A linear axis needs a fixed lid over its magnets and rails. Two carriages run beneath the lid and carry their load on bars that rise on both sides of it. Heights are from the axis's underside, widths from its centre line.

- Rests only on the two end plates, whose inner faces are 584 mm apart. Each offers a seat at height 64.5 mm, 11.2 mm deep.
- Held by M2.5 screws from above, at ±24.5 mm across and 5.5 mm beyond each inner face.
- The carriage deck passes below at 62 mm. The bars' inner faces are at ±55.5 mm and their tops at 78 mm, where a flat tool plate may lie across.
- A hand may press with 40 N anywhere on top without the lid touching a carriage.
- Screw heads must not stand proud.
- Indoor use, visible surface, 300 a year.

The lid is one section over its whole length with a 595 mm span between screws, so stiffness has to come from the profile. I extrude it in 6063-T6, saw it to 606 mm and anodise it.

The skin is 2.4 mm thick. Two solid ribs, 12 mm wide, run along the screw lines down to the seat. They bring the second moment to about 3000 mm⁴: 40 N at the middle gives 0.8 mm, a push on the edge about 0.2 mm more and the lid's weight 0.1 mm, against 2.5 mm of room.

The same ribs bear on the end plates and give the screws depth. The 5.5 mm counterbores leave 6.3 mm under the heads, which end just below the surface.

At 104 mm wide the lid clears each bar by 3.5 mm. Its crown at 74.3 mm stays 3.7 mm under a tool plate. The top falls 2.5° to each side and carries two finely grooved bands.

CAD program (CadQuery, mm):

```python
"""Twin cover."""

from math import radians, tan
import cadquery as cq

TWIN_L = 584
CLEARANCE = {2.5: 2.9, 3: 3.4, 4: 4.5, 5: 5.5}
COVER_W, COVER_TOP, COVER_FLAT, COVER_SLOPE, COVER_R = 104, 74.3, 15, 2.5, 4
SKIRT_Z = 64.5
COVER_LAP = 11
COVER_T, COVER_SEAT, COVER_RIB_W = 2.4, SKIRT_Z, 12
BAND_Y, BAND_GROOVES, BAND_PITCH, GROOVE_W, GROOVE_DEPTH = 23, 8, 1.5, 1.2, 0.15
COVER_SCREW_Y = 24.5
COVER_SCREW_IN = 5.5
COVER_FLOOR = 70.8
COVER_BORE = 5.5  # DIN 974-1 for ISO 4762 M2.5


def row(count, pitch):
    return [(k - (count - 1) / 2) * pitch for k in range(count)]


def mirrored(half):
    """A closed outline, from its right half going up."""
    return [*half, *((-a, b) for a, b in reversed(half))]


def crown(y):
    """Height of the cover's top at y."""
    return COVER_TOP - max(y - COVER_FLAT / 2, 0) * tan(radians(COVER_SLOPE))


out, inner = COVER_W / 2, COVER_W / 2 - COVER_T


def cover_section():
    rib_in, rib_out = COVER_SCREW_Y - COVER_RIB_W / 2, COVER_SCREW_Y + COVER_RIB_W / 2
    band = [(y, crown(y) - depth) for groove in reversed(row(BAND_GROOVES, BAND_PITCH))
            for y, depth in ((BAND_Y + groove + GROOVE_W / 2, 0), (BAND_Y + groove, GROOVE_DEPTH), (BAND_Y + groove - GROOVE_W / 2, 0))]
    return mirrored([(COVER_FLAT / 2, COVER_TOP - COVER_T), (rib_in, crown(rib_in) - COVER_T), (rib_in, COVER_SEAT), (rib_out, COVER_SEAT),
                     (rib_out, crown(rib_out) - COVER_T), (inner, crown(inner) - COVER_T), (inner, SKIRT_Z), (out, SKIRT_Z),
                     (out, crown(out)), *band, (COVER_FLAT / 2, COVER_TOP)])


def edges_at(y, z):
    """The two long edges at y and -y."""
    return cq.selectors.NearestToPointSelector((0, y, z)) + cq.selectors.NearestToPointSelector((0, -y, z))


length = TWIN_L

result = (
    cq.Workplane("YZ")
    .polyline(cover_section())
    .close()
    .extrude(length / 2 + COVER_LAP, both=True)
    .edges(edges_at(out, crown(out)))
    .fillet(COVER_R)
    .edges(edges_at(inner, crown(inner) - COVER_T))
    .fillet(COVER_R - COVER_T)
    .copyWorkplane(cq.Workplane("XY", origin=(0, 0, COVER_TOP)))
    .rarray(length + 2 * COVER_SCREW_IN, 2 * COVER_SCREW_Y, 2, 2)
    .cboreHole(CLEARANCE[2.5], COVER_BORE, COVER_TOP - COVER_FLOOR)
)
```
